- Shelf for the flight electronics in a drone's body, reached from above through a hatch.
- Datum: x from the centre line, y aft from the nose, z from the top of the rails that carry it, in mm.
- Rails: 4 wide, on the inner faces of two walls at x = ±56. Free length y = 293 to 491.
- Power board, 40 × 54, with 3.2 holes 30.5 square round y = 360, and the flight controller above it. It needs 5 mm of air below. Four M3 screws reach 4.8 below its underside.
- Three speed controllers, 17 × 32 × 6 and 13 g each, long side fore and aft, at (x, y) = (±37, 394) and (0, 420). Each carries up to 28 A for seconds and wants air beside it.
- Load: about 70 g in all, at 4 g.
- 100 a year.

With under 3 N to carry, stiffness and air matter more than strength. The tray is a flat PETG plate, 111.4 × 130 × 1.6 mm. It leaves 0.3 mm to each wall and rests 3.7 mm on each rail.

Four posts, 8 mm in diameter and 5 high, lift the power board clear of the plate. Their 4 mm holes run through post and plate, 6.6 mm in all, for threaded inserts 5 mm long. The screws use 4.8 of that.

Much of the plate is cut away for air: a window under the boards, two long slots beside the middle controller and four windows further out. The controllers lie flat on the plate between these openings, so each has a full face to be held by and air beside it. The tray prints lying flat, with the posts upward and no support.

CAD program (CadQuery, mm):

```python
"""Electronics tray. With posts for a flight controller, holes 30.5 square, and air slots. Here z = 0 is the plate's upper face, 1.6 above the top of the rails."""

import cadquery as cq

PLAY = 0.15
INSERT_D = 4.0
BOSS_D = 8.0
BAY_X = 56
TRAY_T = 1.6
DECK_Y = (322, 452)
STACK_Y = 360
STACK_HOLES = 30.5
STACK_LIFT = 5
ESC_AT = ((37, 394, 180), (0, 420, 0), (-37, 394, 180))
SIDES = (1, -1)


def rounded_plate(width, height, radius, points):
    return (
        cq.Workplane("XY")
        .pushPoints(points)
        .rect(width, height)
        .extrude(-TRAY_T)
        .edges("|Z")
        .fillet(radius)
    )


STACK = [(i * STACK_HOLES / 2, STACK_Y + j * STACK_HOLES / 2) for i in SIDES for j in SIDES]
SLOTS = [(side * ESC_AT[0][0] / 2, ESC_AT[1][1] - 4) for side in SIDES]
WINDOWS = [(side * ESC_AT[0][0], y) for side in SIDES for y in (STACK_Y - 10, ESC_AT[1][1] + 10)]

tray = rounded_plate(2 * (BAY_X - 2 * PLAY), DECK_Y[1] - DECK_Y[0], 10, [(0, sum(DECK_Y) / 2)])
tray = tray.cut(rounded_plate(20, 44, 6, [(0, STACK_Y)]))
tray = tray.cut(cq.Workplane("XY").pushPoints(SLOTS).slot2D(58, 13, 90).extrude(-TRAY_T))
tray = tray.cut(rounded_plate(18, 32, 6, WINDOWS))

tray = tray.union(cq.Workplane("XY").pushPoints(STACK).circle(BOSS_D / 2).extrude(STACK_LIFT))
tray = tray.cut(
    cq.Workplane("XY", origin=(0, 0, -TRAY_T))
    .pushPoints(STACK)
    .circle(INSERT_D / 2)
    .extrude(TRAY_T + STACK_LIFT)
)

result = tray
```
